Cold air rushes through the middle of a silencer at about 800 L/min, with foam all round it. Something has to keep the foam out of the stream while still letting sound into it.

The foam is a tube, 34 mm outside, 22 mm bore, 62 mm long. It stands between two flat end faces, 62 mm apart. From each face a round spigot, 20.8 mm across and 3 mm long, reaches inward to locate your part.

At least 30% of the surface should be open. The part carries no load beyond the foam's light pressure. It sees air down to −16 °C and water when it thaws. It is dropped in by hand before the second end goes on. 1,500 a year.

It is a perforated tube, cut flat on the laser from 0.5 mm stainless 304 and rolled. Thin sheet fits between spigot and foam: 21 mm inside clears the spigots by 0.1 mm a side, and 22 mm outside fills the foam's bore.

The seam stays open by 4 degrees, about 0.7 mm. Nothing loads it, so a weld would only add work.

Nine columns of eight holes, 5 mm across, open 1,414 of 4,100 mm², or 34%. The rows stand 7 mm apart, which leaves 2 mm of metal between holes. The last 3.7 mm at each end is plain, so the spigots cover no holes.

At 61.4 mm it is 0.6 mm shorter than the gap, so the ends close on the foam and never jam on the screen.

The part in FreeCAD (millimetres):

```python
"""Muffler screen."""

import FreeCAD as App
import Part
from FreeCAD import Vector

MUFFLER_L = 86
END_PLUG = 12
SCREEN_ID, SCREEN_T, SCREEN_ARC, SCREEN_HOLE = 21, 0.5, 356, 5
SCREEN_COLUMNS, SCREEN_ROWS, SCREEN_PITCH, SCREEN_PLAY = 9, 8, 7, 0.6
LINING_L = MUFFLER_L - 2 * END_PLUG
LINING_BORE, SCREEN_L = SCREEN_ID + 2 * SCREEN_T, LINING_L - SCREEN_PLAY
SCREEN_ZS = [(row - (SCREEN_ROWS - 1) / 2) * SCREEN_PITCH for row in range(SCREEN_ROWS)]


def side(d, z, angle=0):
    """A place on a cylinder with z pointing outward; angle 0 faces -Y, at one edge of the seam."""
    turn = App.Placement(Vector(0, 0, 0), App.Rotation(Vector(0, 0, 1), angle))
    return turn * App.Placement(Vector(0, -d / 2, z), App.Rotation(Vector(1, 0, 0), 90))


profile = Part.Face(Part.makePolygon([
    Vector(0, -LINING_BORE / 2, -SCREEN_L / 2),
    Vector(0, -SCREEN_ID / 2, -SCREEN_L / 2),
    Vector(0, -SCREEN_ID / 2, SCREEN_L / 2),
    Vector(0, -LINING_BORE / 2, SCREEN_L / 2),
    Vector(0, -LINING_BORE / 2, -SCREEN_L / 2),
]))
screen = profile.revolve(Vector(0, 0, 0), Vector(0, 0, 1), SCREEN_ARC)

# Each cutter starts inside the screen and ends outside it
hole = Part.makeCylinder(SCREEN_HOLE / 2, 3 * SCREEN_T, Vector(0, 0, -2 * SCREEN_T))
holes = [
    hole.transformed(side(LINING_BORE, z, (i + 0.5) * SCREEN_ARC / SCREEN_COLUMNS).toMatrix())
    for z in SCREEN_ZS
    for i in range(SCREEN_COLUMNS)
]

result = screen.cut(holes)
Part.show(result)
```
